We need the strap that ties the lower end of a shoulder air muscle to the buckle on an upper-arm cuff. The therapist draws it tight before each session, and it must not slip afterwards.

Take the centre of the buckle's working bar as datum. The bar is 4 mm thick and sits in a slot 26 mm wide between two rails. A nose on its muscle side pinches the strap's tail. The nose is 4 mm thick too, and its centre lies 6.5 mm toward the muscle from the bar's and 1.1 mm further from the arm. The muscle ends in a cloth tab 36 mm long, whose near edge lies 67 mm up the arm from the bar. The strap leaves the bar at 10 degrees to the arm's axis.

The pull reaches 290 N if a pressure regulator fails. The strap is worn over clothing, indoors, and gets damp with sweat. We make 50 a year.

The strap only carries tension and has to run round a 4 mm bar, so plain webbing does the job: 25 mm wide and 1 mm thick, which leaves 0.5 mm at each side of the slot. At 290 N it carries 11.6 N per millimetre of width.

From the bar, 92 mm runs toward the muscle. About 68 mm of that bridges the gap at 10 degrees, and the last 24 mm lies on the tab for stitching. At the other end the strap turns round the bar and back under the nose, with a 40 mm tail to pull on. The developed length is 148 mm.

It is a straight length, cut with a hot knife so that the ends don't fray. There is nothing to shape, so a clinic can cut a new one from the roll.

The part in FreeCAD (millimetres):

```python
"""Front strap, as it lies in the buckle. The origin is the middle of the tail's tip; the bar's centre is at x = 46.5, z = -1.4.
The muscle is toward -x, and -z points away from the arm."""

import math
import FreeCAD as App
import Part
from FreeCAD import Vector

WEB_T = 1
RING_WIRE = 4
STRAP_W = 25
LOCK_DIP = 40
LOCK_RAMP = 4.3


def polar(radius, angle):
    return Vector(radius * math.cos(math.radians(angle)), 0, radius * math.sin(math.radians(angle)))


def outline(start, folds, last):
    """The edges of one face of the strip, seen from the side, and the point where they end."""
    edges, at, heading = [], start, 0
    for straight, rolled, angle in folds:
        bend = at + polar(straight, heading)
        edges.append(Part.LineSegment(at, bend).toShape())
        radius = rolled / math.radians(angle) - start.z
        centre = bend + polar(radius, heading + 90)
        middle = centre - polar(radius, heading + 90 + angle / 2)
        at = centre - polar(radius, heading + 90 + angle)
        edges.append(Part.Arc(bend, middle, at).toShape())
        heading += angle
    end = at + polar(last, heading)
    edges.append(Part.LineSegment(at, end).toShape())
    return edges, end


def band(width, folds, last, thickness=WEB_T):
    """A strip that is cut flat and lies in rolled folds; it starts along x, with its middle at z = 0.
    A fold is the straight before it, its rolled length and its angle upward."""
    low, high = Vector(0, 0, -thickness / 2), Vector(0, 0, thickness / 2)
    lower, low_end = outline(low, folds, last)
    upper, high_end = outline(high, folds, last)
    tip = Part.LineSegment(high, low).toShape()
    far_end = Part.LineSegment(low_end, high_end).toShape()
    profile = Part.Face(Part.Wire([*lower, far_end, *reversed(upper), tip]))
    profile.translate(Vector(0, -width / 2, 0))
    return profile.extrude(Vector(0, width, 0))


EYE_R = (RING_WIRE + WEB_T) / 2


def round_bar(straight, angle):
    return straight, EYE_R * math.radians(abs(angle)), angle


def from_lock(tail, folds, last):
    """A strap from the tip of its tail, under its lock's nose, round the bar and away."""
    return band(STRAP_W, [round_bar(tail, -LOCK_DIP), round_bar(LOCK_RAMP, 180 + LOCK_DIP), *folds], last)


front_strap = from_lock(40, [(50, 8, 1)], 34)

result = front_strap
Part.show(result)
```
